This is the small gear between a cable reel's crank shaft and its drum. It has little room, because the shaft's bearing sits where the gear would like to be.

Measure inward from the side plate's outer face. Its inner face lies at 4.8 mm. The bearing housing's flange, 43 mm across, reaches to 8.8 mm, and the bush's collar, 26 mm across, to 9.8. The shaft has a shoulder at 10, then an 11.94 mm square with its corners rounded to 16. A circlip groove starts at 16.7, and the shaft ends at 19. The drum's gear has 72 teeth of module 1 and 20 degrees, covers 8 to 20 mm, and lies 66 mm from the shaft. The drum's disc turns at 20.

Peak torque is 67 N m, by hand. Expect rain and grit. We build 100 reels a year.

With 66 mm between axes and 72 teeth on the drum, this gear gets 60. At 67 N m they carry 2,250 N.

A plain disc from the shaft's shoulder at 10 to the shaft's end at 19 would give 9 mm of tooth. I dish the face instead, 45 mm across and 3 mm deep, so the rim reaches back over the bearing's flange to 7. That makes the gear 12 mm wide with 11 mm in mesh, and the bending stress 2,250 / (11 x 0.42) = 487 MPa. So it is 42CrMo4, hobbed, quenched and tempered, with yellow zinc against rust.

The broached 12 mm square keeps 6.7 mm of seat, at a mean pressure of about 175 MPa on the loaded halves of its flats. A 24 mm recess behind it makes room for the circlip. The dish leaves 6 mm of metal under the tooth roots.

The model, in FreeCAD:

```python
"""Pinion. Dished, so that its teeth reach back over the bearing; z = 0 is the face toward the side plate"""

import FreeCAD as App
import Part
from FreeCAD import Vector
from math import acos, cos, pi, radians, sin, tan

GEAR_MODULE = 1
PINION_TEETH = 60
GEAR_W = 12
BACKLASH = 0.1
PINION_SQUARE = 12
PINION_SEAT = 9.7
PINION_DISH = (45, 3)


def gear_outline(teeth):
    """Involute teeth of 20 degrees, the first on +x."""
    pitch_r = GEAR_MODULE * teeth / 2
    base_r = pitch_r * cos(radians(20))
    involute = lambda r: tan(acos(base_r / r)) - acos(base_r / r)
    half = lambda r: (pi * GEAR_MODULE / 2 - BACKLASH) / (2 * pitch_r) + involute(pitch_r) - involute(r)
    radii, edges = (pitch_r - 1.25 * GEAR_MODULE, pitch_r, pitch_r + GEAR_MODULE), []
    point = lambda k, s, r: Vector(r * cos(2 * pi * k / teeth + s * half(r)), r * sin(2 * pi * k / teeth + s * half(r)), 0)
    for k in range(teeth):
        edges += [
            Part.Arc(*[point(k, -1, r) for r in radii]).toShape(),
            Part.LineSegment(point(k, -1, radii[2]), point(k, 1, radii[2])).toShape(),
            Part.Arc(*[point(k, 1, r) for r in reversed(radii)]).toShape(),
            Part.LineSegment(point(k, 1, radii[0]), point((k + 1) % teeth, -1, radii[0])).toShape(),
        ]
    return Part.Face(Part.Wire(edges))


def drilled(shape, z, d, depth, up=1):
    """Cuts a flat-bottomed hole on the z axis, its mouth at z and facing up (1) or down (-1)."""
    return shape.cut(Part.makeCylinder(d / 2, depth + 1, Vector(0, 0, z - up * depth), Vector(0, 0, up)))


pinion = gear_outline(PINION_TEETH).translated(Vector(0, 0, -GEAR_W)).extrude(Vector(0, 0, GEAR_W))
pinion = pinion.cut(Part.makeBox(PINION_SQUARE, PINION_SQUARE, GEAR_W + 2, Vector(-PINION_SQUARE / 2, -PINION_SQUARE / 2, -GEAR_W - 1)))
pinion = drilled(pinion, 0, *PINION_DISH)
pinion = drilled(pinion, -GEAR_W, 24, GEAR_W - PINION_SEAT, up=-1)

result = pinion
Part.show(result)
```
